This is the fixed bed of a level positioning stage, 506 mm long, in clean-room air; we need 300 a year. From its underside and its middle, two 480 mm rails, 15 wide with M4 screws every 60 mm, stand at y ±49, z 36, under blocks that come down to z 40.5; a magnet track 70 wide lies at z 12, with M4 screws at y ±28 every 60 mm, and is pulled up with 1,400 N; a scale tape 360 x 6 x 0.2 lies against y -68.3, centred at z 46; and each end plate has six M6 screws, at y/z ±43/30, ±63/31.5 and ±73/12, which pull up to 12 kN each. It bolts to tables with M6 at 25 mm or 1/4-20 at 25.4 mm, or crosswise to four M6 on 100 x 150, and takes a carriage lock screw M6 at x ±204, y 78 and M5 transport screws at x ±246, y ±79.5.

Everything long here has one section, so I extrude it in 6063-T6 and mill only the faces that matter. Rail seats, scale wall and track floor are cut in one set-up, which keeps them parallel.

A closed chamber of 21 x 16 mm runs under each rail. It saves weight and leaves 11 mm of metal under the seat, and the M4 threads break through into it, so no tap meets a blind end. The front rail gets a shoulder 2.5 mm high; the rear seat is 0.5 mm wider so that its rail can be aligned. The tape lies on the lower edge of a seat 0.3 mm deep, just below the wall's surface.

The table bolts stand on the open ledges at y 75 and 76.2, in counterbores down to z 22, so an M6 x 30 enters the table by 8 mm. The underside is relieved by 1 mm over the middle 100 mm, and the base stands on two feet. The end threads are 18 mm deep, three diameters, because they take the carriage's impact.

CAD program (CadQuery, mm):

```python
"""Base."""

import cadquery as cq

PITCH = {2: 0.4, 3: 0.5, 4: 0.7, 5: 0.8, 6: 1}
CLEAR = {2: 2.4, 3: 3.4, 4: 4.5, 6: 6.6}
COUNTERBORE = {4: (8, 4.5), 6: (11, 6.5)}
RUN_OUT = 2.5  # pitches of drilled hole under a blind thread


def corners(x, y):
    return [(i * x, j * y) for i in (-1, 1) for j in (-1, 1)]


def row(count, pitch):
    return [(i - (count - 1) / 2) * pitch for i in range(count)]


TRAVEL, OVERTRAVEL = 300, 8
STROKE = TRAVEL / 2 + OVERTRAVEL
BASE_L, BASE_W, BASE_H, FOOT_W, KNEE_Z, KNEE_R, LEDGE_EDGE = 506, 174, 52, 163, 32, 80, 1.2
WELL_Y, SHELF_Z = 68, 38.5
SEAT_Z, TROUGH_Y, FLOOR_Z, RELIEF_Y, RELIEF, INSIDE_R = 36, 37, 12, 50, 1, 2
CHAMBER_Y, CHAMBER_Z, CHAMBER_W, CHAMBER_H = 55.5, 17, 21, 16
TABLE_HOLES = corners(225, 75) + corners(190.5, 76.2)  # optical table: M6 at 25 mm, 1/4-20 at 25.4 mm
STACK_HOLES = corners(50, 75)  # on the same grid; crossed, they meet the M6 holes of another stage's top plate for an XY pair
MOUNT_HOLES, TABLE_HOLE_D, TABLE_SEAT_Z = TABLE_HOLES + STACK_HOLES, 7, 22  # for M6 x 30
TRANSPORT_HOLES, TRANSPORT_SINK, TRANSPORT_TAP = corners(246, 79.5), 5, 17.5  # button heads clamp an earth lug or the crate's straps on the ledge, under the carriage
END_HOLES = [(s * y, z) for s in (-1, 1) for y, z in ((63, 31.5), (43, 30), (73, 12))]
END_TAP = 18
RAIL_W = 15
RAIL_Y = 49
RAIL_HOLES = row(8, 60)
SEAT_HOLES = [(x, s * RAIL_Y) for s in (-1, 1) for x in RAIL_HOLES]
SHOULDER_Y, FLOAT = RAIL_Y + RAIL_W / 2, 0.5  # the front rail lies against its shoulder, the rear one floats
M6_THROUGH = corners(46, 78)
LOCK_HOLES, LOCK_DEPTH = [(x, y) for x, y in M6_THROUGH if y > 0], 10
PARK_HOLES = [(x + s * STROKE, y) for s, (x, y) in zip((-1, 1), LOCK_HOLES)]
POLE = 15
POLES = 16
IRON_HOLES = [(x, y) for x in row(4, 60) for y in (-28, 28)]
TRACK_X = row(2, POLE * POLES)
TRACK_HOLES = [(x + u, y) for x in TRACK_X for u, y in IRON_HOLES]
SCALE_L = 360
SCALE_W = 6
SCALE_Y = -WELL_Y - 0.3
SCALE_Z = 46
SCALE_RUN_OUT_D = 20


def level(z):
    return cq.Workplane("XY", origin=(0, 0, z))


def tap_blind(body, points, size, depth):
    return (
        body.pushPoints(points)
        .hole(size, depth)
        .pushPoints(points)
        .hole(size - PITCH[size], depth + RUN_OUT * PITCH[size])
    )


def flank_outline(height):
    """The section that base and end plates share: upright sides that draw in toward the foot."""
    half = [(FOOT_W / 2, 0), (BASE_W / 2, KNEE_Z), (BASE_W / 2, height)]
    return cq.Workplane("YZ").polyline(half + [(-y, z) for y, z in reversed(half)]).close()


# well, rail seats and trough
WELL = [
    (-WELL_Y, BASE_H),
    (-WELL_Y, SHELF_Z),
    (-SHOULDER_Y, SHELF_Z),
    (-SHOULDER_Y, SEAT_Z),
    (-TROUGH_Y, SEAT_Z),
    (-TROUGH_Y, FLOOR_Z),
    (TROUGH_Y, FLOOR_Z),
    (TROUGH_Y, SEAT_Z),
    (SHOULDER_Y + FLOAT, SEAT_Z),
    (SHOULDER_Y + FLOAT, SHELF_Z),
    (WELL_Y, SHELF_Z),
    (WELL_Y, BASE_H),
]

chambers = (
    cq.Workplane("YZ")
    .pushPoints([(-CHAMBER_Y, CHAMBER_Z), (CHAMBER_Y, CHAMBER_Z)])
    .rect(CHAMBER_W, CHAMBER_H)
    .extrude(BASE_L, both=True)
    .edges("|X")
    .fillet(INSIDE_R)
)

base = (
    flank_outline(BASE_H)
    .extrude(BASE_L / 2, both=True)
    .edges("|X")
    .edges(">>Z[1]")
    .fillet(KNEE_R)
    .faces(">Z")
    .edges("|X")
    .chamfer(LEDGE_EDGE)
    .polyline(WELL)
    .close()
    .cutBlind(BASE_L, both=True)
    .moveTo(0, 0)
    .slot2D(2 * RELIEF_Y, 2 * RELIEF)
    .cutBlind(BASE_L, both=True)
    .cut(chambers)
)

base = (
    base.copyWorkplane(level(SCALE_Z - SCALE_W / 2))
    .moveTo(0, SCALE_Y + SCALE_RUN_OUT_D / 2)
    .slot2D(SCALE_L + SCALE_RUN_OUT_D, SCALE_RUN_OUT_D)
    .cutBlind(BASE_H)
)

base = (
    base.copyWorkplane(level(BASE_H))
    .pushPoints(MOUNT_HOLES)
    .cboreHole(TABLE_HOLE_D, COUNTERBORE[6][0], BASE_H - TABLE_SEAT_Z)
    .pushPoints(PARK_HOLES)
    .hole(CLEAR[6], LOCK_DEPTH)
    .pushPoints(TRANSPORT_HOLES)
    .hole(COUNTERBORE[6][0], TRANSPORT_SINK)
)
base = tap_blind(base.copyWorkplane(level(BASE_H - TRANSPORT_SINK)), TRANSPORT_HOLES, 5, TRANSPORT_TAP)
base = base.copyWorkplane(level(SEAT_Z)).pushPoints(SEAT_HOLES).hole(4, SEAT_Z - CHAMBER_Z)
base = base.copyWorkplane(level(FLOOR_Z)).pushPoints(TRACK_HOLES).hole(4)

for s in (1, -1):
    end = cq.Workplane(cq.Plane(origin=(s * BASE_L / 2, 0, 0), xDir=(0, s, 0), normal=(s, 0, 0)))
    base = tap_blind(base.copyWorkplane(end), END_HOLES, 6, END_TAP)

result = base
```
